Design the upper nose plate of a crop spraying drone. It closes the front frame box and carries the electronics.

- Datum: middle of the front end, +X toward the nose.
- Forks at 45°: M4 on 36 mm squares centred at (-19.1, ±182.9); joint faces on x + |y| = 202 stay free.
- Rails: M4 at x = -22 and 27, y = ±106. Webs: 4 mm rivets at x = -23, y = ±56, 68, 80, 92, and x = 26.5, y = ±56, 74, 92.
- Electronics tub below, body 92 × 160 outside, centred at x = 96, reached from above: M3 at (68, 96 and 124, ±87), (43, 0), (149, 0).
- Flight controller on top: M3 at (±15, ±37).
- Canopy with a sealed brim from x = -50 to 192, up to 131 mm either side: M3 at (-44, ±70), (44, ±125), (146, ±96), (186, 0). Its screws go in from above, with the tub already fitted.
- Twist in the box up to 104 N m; wet, dirty air. 300 a year.

One flat plate can be box skin, shelf and sealing face at once. It is 1.5 mm 6061-T6, laser-cut and anodised; at 300 a year a press tool wouldn't pay.

Behind the outer web it carries shear, so that area has only small holes. The one large opening, 84 × 152 mm, lies further forward over the tub. Its sides lie 4 mm inside the tub's outline, so the gasket has metal above it all round.

The nose follows the canopy's brim out to x = 192, which gives the seal a flat seat. Wings cover the forks and stop 0.7 mm short of the joint faces.

Tub and canopy should each go on with a tool from one side only. The tub's eight holes are therefore 3 mm, for pressed-in studs, and the canopy's seven are 4.2 mm, for clinch nuts.

The part in CadQuery (millimetres):

```python
"""Front deck."""

import cadquery as cq

CLEAR = {3: 3.4, 4: 4.5, 5: 5.5, 6: 6.6}  # clearance holes
CLINCH_HOLE, RIVET_HOLE = {3: 4.2, 4: 5.4}, 4.1
DECK_T = 1.5
HINGE_XY = 202  # joint faces of the arms, from the middle both ways
RAIL_Y = 102
RAIL_T = 8
RAIL_SCREWS_X = (-22, 27)
INNER, OUTER = 0, 1  # an end's inner web and its outer cross web; riveted to both decks and both rails, they close it into a box against twist
WEBS_X = (-29.5, 35)
WEBS_RIVET_IN = (6.5, 8.5)
WEBS_RIVET_Y = ((56, 68, 80, 92), (56, 74, 92))
WING = [(17, 184, 5), (-18, 219, 5), (-57, 180, 5)]  # a deck's corner over its fork: x, y, radius
FRONT_DECK = [(192, 56, 42), (150, 104, 72), (50, 133, 15), *WING, (-50, 140, 20)]
TUB_X = 96
TUB_L = 92
TUB_W = 160
TUB_BOLTS = [(x, y) for x in (-28, 28) for y in (-87, 87)] + [(-53, 0), (53, 0)]
TUB_STUDS = [(0, y) for _, y in TUB_BOLTS[:2]]  # the middle hole of each row of three
CANOPY_SCREWS = [(x, s * y) for x, y in ((-44, 70), (44, 125), (146, 96)) for s in (-1, 1)] + [(186, 0)]
CONTROLLER_X, CONTROLLER_BOLTS = 0, (30, 74)
FORK_MIDDLE = -27
FORK_BOLTS = 36


def at(frame, x=0.0, y=0.0):
    """A point of a frame, as x and y."""
    return (frame * cq.Location((x, y, 0))).toTuple()[0][:2]


def grid(dx, dy):
    return [(x, y) for x in (-dx / 2, dx / 2) for y in (-dy / 2, dy / 2)]


def corner(side):
    """An arm's joint face, in its end's coordinates."""
    return cq.Location((0, side * HINGE_XY, 0), (0, 0, 1), side * 45)


CORNER_BOLTS = [(FORK_MIDDLE + x, y) for x, y in grid(FORK_BOLTS, FORK_BOLTS)]


def both_sides(half):
    """Corners (x, y, radius) of an outline from those of its +Y half."""
    return half + [(x, -y, r) for x, y, r in reversed(half)]


def rounded_plate(corners, thickness):
    """A plate with the outline of a polygon with rounded corners."""
    body = cq.Workplane("XY").polyline([(x, y) for x, y, _ in corners]).close().extrude(thickness)
    for x, y, r in corners:
        body = body.edges(cq.selectors.NearestToPointSelector((x, y, thickness / 2))).fillet(r)
    return body


WEBS = [cq.Location((WEBS_X[INNER], 0, 0)), cq.Location((WEBS_X[OUTER], 0, 0), (0, 0, 1), 180)]
WEB_RIVETS = [[(x, s * y) for s in (-1, 1) for y in row] for x, row in zip(WEBS_RIVET_IN, WEBS_RIVET_Y)]
DECK_WEB_HOLES = [at(web, x, y) for web, places in zip(WEBS, WEB_RIVETS) for x, y in places]
DECK_CORNER_HOLES = [at(corner(s), x, y) for s in (-1, 1) for x, y in CORNER_BOLTS]
DECK_RAIL_HOLES = [(x, s * (RAIL_Y + RAIL_T / 2)) for s in (-1, 1) for x in RAIL_SCREWS_X]
DECK_TUB_HOLES, DECK_TUB_STUDS = ([(TUB_X + x, y) for x, y in places] for places in (TUB_BOLTS, TUB_STUDS))
CONTROLLER_HOLES = [(CONTROLLER_X + x, y) for x, y in grid(*CONTROLLER_BOLTS)]
holes = [
    (CLEAR[4], DECK_CORNER_HOLES + DECK_RAIL_HOLES),
    (RIVET_HOLE, DECK_WEB_HOLES),
    (3, DECK_TUB_HOLES + DECK_TUB_STUDS),
    (CLEAR[3], CONTROLLER_HOLES),
    (CLINCH_HOLE[3], CANOPY_SCREWS),
]

window = (
    cq.Workplane("XY")
    .center(TUB_X, 0)
    .rect(TUB_L - 8, TUB_W - 8)
    .extrude(DECK_T)
    .edges("|Z")
    .fillet(10)
)

plate = rounded_plate(both_sides(FRONT_DECK), DECK_T).cut(window)
for d, places in holes:
    plate = plate.faces(">Z").workplane(origin=(0, 0, 0)).pushPoints(places).hole(d)

result = plate
```
